- Joins the suction strainer of a hydraulic pump to the oil tank's front wall, below the oil level.
- The wall is 4 mm mild steel with a 64 mm hole. Datum: its outer face, on the hole's axis.
- The strainer goes in from outside. It has an M48 × 2 thread 22 long, and seals with a 56 mm collar against a flat face.
- Load: the strainer's and a 40 mm suction hose's weight, vibration, and 0.3 bar in the tank.
- The strainer is unscrewed for cleaning, so the thread must last.
- No oil may seep out.
- 80 a year.

A 4 mm wall holds only two turns of an M48 × 2 thread, so the thread needs a thicker body that can be welded in. I turn it from S355 bar, which welds readily to the tank.

The spigot is 63.8 across and fills the wall's hole with 0.2 of play. It reaches 18 inward; with the 3 mm flange that makes 21 mm of thread, ten turns, for a strainer that is often taken out. About 8 mm of metal remains round the thread.

The flange is 84 across. It overlaps the hole's edge by 10, which sets the depth and gives the weld a place away from the thread. Its outer face is flat and wider than the strainer's 56 mm collar, so the seal lies wholly on turned metal.

The model, in CadQuery:

```python
"""Suction boss."""

import cadquery as cq

SUCTION_THREAD = (48, 2)
SUCTION_BOSS_D = 64

thread, r = SUCTION_THREAD[0] / 2, SUCTION_BOSS_D / 2

result = (
    cq.Workplane("XZ")
    .polyline([
        (thread, -18),
        (r - 1.1, -18),
        (r - 0.1, -17),
        (r - 0.1, 0),
        (r + 10, 0),
        (r + 10, 3),
        (thread, 3),
    ])
    .close()
    .revolve(360, (0, 0, 0), (0, 1, 0))
)
```
